This is the outer body of a 1U rack power strip. Measure across from its centre line and forward from its back face.

It is 43.6 mm high and 425 mm long. A 1.5 mm bracket closes each end, held by two ST2.9 × 13 tapping screws 18.7 mm either side of centre and 22.2 mm forward. A row of plastic modules, 40.8 mm wide, slides in from one end and forms the front, 44.4 mm forward; it stands on a floor at 1.2 mm.

Each module has two hooks, 11 mm wide, reaching from 15.95 to 18.95 mm across with their tops 19.45 mm forward. Each needs a catch for 27 N outward. Skirts 1.4 mm thick hang 18.7 mm either side, down to 22.9 mm, and must tie the side walls together.

An M4 clinch stud goes in the back, 202 mm from mid-length and 9 mm off centre. Limit: 0.25 kg. We build 20,000 a year for dry indoor use.

The section is the same all along, so I extrude it in aluminium 6063-T6 and saw it to length. At 1.2 mm the walls leave 41.2 mm inside, 0.2 mm a side round the modules. The piece weighs about 0.21 kg.

The screws, hooks and skirts all meet near the same line, so one feature serves them. A port 4.7 mm deep stands on each side wall at 22.2 mm. Its 2.3 mm bore takes the tapping screws. Its back face, at 19.85 mm, catches the hooks with 0.4 mm of play. A 1.5 mm slit opens the bore to the front and takes the 1.4 mm skirts, which keep the walls from spreading. The slit also means that the profile has no closed hollow, which keeps the die simple.

A 4 mm hole takes the stud. Three grooves, 0.25 mm deep, run along each side. The outside is powder coated, with the earth point masked.

The model, in OpenSCAD:

```openscad
// Housing.

$fn = 96;

HEIGHT = 43.6;  // IEC 60297: a 1U panel is 44.45 - 0.8 high
DEPTH = 44.4;
LENGTH = 425;
HOUSING_DEPTH = 43.2;
BACK_R = 0.5;
FRONT_R = 0.9;
GROOVE_Z = 31.5;  // three along each side wall
GROOVE_PITCH = 2.8;
GROOVE_R = 0.6;
GROOVE_DEPTH = 0.25;
PORT_Y = 18.7;
PORT_Z = DEPTH / 2;
WALL = 1.2;
PORT_D = 2.3;
PORT_OUTSIDE = 4.7;
PORT_SLIT = 1.5;
STUD_D = 4;
STUD_X = -202;
STUD_Y = 9;
ROOT_R = 0.5;
EDGE_R = 0.2;

INNER_Y = HEIGHT / 2 - WALL;

// The profiles are drawn with y to the right and z up.

module both_sides() {
    for (side = [0, 1])
        mirror([side, 0]) children();
}

module outline() {
    hull() both_sides() {
        translate([HEIGHT / 2 - BACK_R, BACK_R]) circle(BACK_R);
        translate([HEIGHT / 2 - FRONT_R, HOUSING_DEPTH - FRONT_R]) circle(FRONT_R);
    }
}

module cavity() {
    hull() {
        both_sides()
            translate([INNER_Y - EDGE_R, WALL + EDGE_R]) circle(EDGE_R);
        translate([-INNER_Y, WALL + EDGE_R])
            square([2 * INNER_Y, HOUSING_DEPTH]);
    }
}

// Where a screw port meets the wall.
module root() {
    translate([INNER_Y - PORT_Y - ROOT_R, PORT_OUTSIDE / 2])
        difference() {
            translate([0, -ROOT_R]) square([ROOT_R + WALL / 2, 2 * ROOT_R]);
            translate([0, ROOT_R]) circle(ROOT_R);
        }
}

module port() {
    hull() {
        for (z = [-1, 1])
            translate([ROOT_R - PORT_OUTSIDE / 2, z * (PORT_OUTSIDE / 2 - ROOT_R)])
                circle(ROOT_R);
        translate([0, -PORT_OUTSIDE / 2])
            square([PORT_OUTSIDE / 2, PORT_OUTSIDE]);
    }
    for (side = [0, 1])
        mirror([0, side]) root();
}

// the screw ports open to the front, for the modules' skirts
module bore() {
    circle(d = PORT_D);
    translate([-PORT_SLIT / 2, 0]) square([PORT_SLIT, PORT_OUTSIDE]);
}

module grooves() {
    both_sides()
        for (i = [-1:1])
            translate([HEIGHT / 2 + GROOVE_R - GROOVE_DEPTH, GROOVE_Z + i * GROOVE_PITCH])
                circle(GROOVE_R);
}

module profile() {
    difference() {
        // rounds the slits of the screw ports and the rim of the open front
        offset(r = EDGE_R) offset(delta = -EDGE_R)
            difference() {
                union() {
                    difference() {
                        outline();
                        cavity();
                    }
                    both_sides() translate([PORT_Y, PORT_Z]) port();
                }
                both_sides() translate([PORT_Y, PORT_Z]) bore();
            }
        grooves();
    }
}

module stud_hole() {
    translate([STUD_X, STUD_Y, -WALL]) cylinder(d = STUD_D, h = 3 * WALL);
}

module housing() {
    difference() {
        rotate([90, 0, 90])
            linear_extrude(height = LENGTH, center = true) profile();
        stud_hole();
    }
}

housing();
```
